- Job: holds one hinge pin of a fold-up footrest on the front of a small electric vehicle.
- It's carried by a level aluminium cross tube, 40 mm in diameter. All sizes are from that tube's axis.
- The pin is an M8 screw, parallel to the tube, 59 mm ahead of it and 2 mm below.
- The footrest's own lug turns on the same pin, 1.6 mm from this part's outer face, and swings up 89 degrees. When down, its heel bears under the tube.
- Load: a resident's feet press with 300 N at the footrest's nose, 253 mm ahead of the pin. With the heel's reaction, that makes about 1 kN on each pin, mostly downward.
- Outdoors, in rain.
- 200 a year.

The job is to carry 1 kN on a pin 59 mm out from a round tube, so a flat plate on edge is enough. I cut it by laser from 6 mm 6061-T6, which welds to the aluminium tube and needs no tool.

The back is cut to a 40.25 mm circle. It cups about 130 degrees of the tube, which sets the pin's distance from the tube and gives a long weld. From there the plate tapers to a rounded nose, 22 mm high. The cup can still turn and slide on the round tube, so a jig holds it while it's welded: a pin through the lug's hole sets its angle, and a shoulder on that pin sets its place along the tube.

At the tube's front the plate is about 39 mm deep. The load's vertical part, some 810 N at 39 mm, gives 32 N m and about 21 MPa there. The pin bears on the 6 mm plate with about 21 MPa.

The pin's hole is 8.2 mm, a close fit for the M8 screw, with about 7 mm of metal ahead of it. The profile is flat with no handed feature, so one part serves both sides. The weld is coated with the frame against rain.

The model, in CadQuery:

```python
"""Hinge lug, drawn in the side view: x runs to the vehicle's rear, y up and z along the cross tube, whose axis is at x = -333, y = 188."""

import cadquery as cq

GUARD_D = 40
GUARD_Y = -333
LOW_Z = 188
FOOT_HINGE = (-392, 186)
COPE_PLAY = 0.25

LUG_PLATE = 6

y, z = FOOT_HINGE  # named as on the vehicle, y to the rear and z up: the drawing's x and y
result = (
    cq.Workplane("XY")
    .polyline([(GUARD_Y - 8, LOW_Z - 22), (GUARD_Y - 8, LOW_Z + 21), (y - 11, z + 11), (y - 11, z - 11)])
    .close()
    .extrude(LUG_PLATE)
    .edges("|Z and <X")
    .fillet(10)
    .faces(">Z")
    .workplane(origin=(0, 0, 0))
    .moveTo(GUARD_Y, LOW_Z)
    .hole(GUARD_D + COPE_PLAY)
    .faces(">Z")
    .workplane(origin=(0, 0, 0))
    .moveTo(y, z)
    .hole(8.2)
)
```
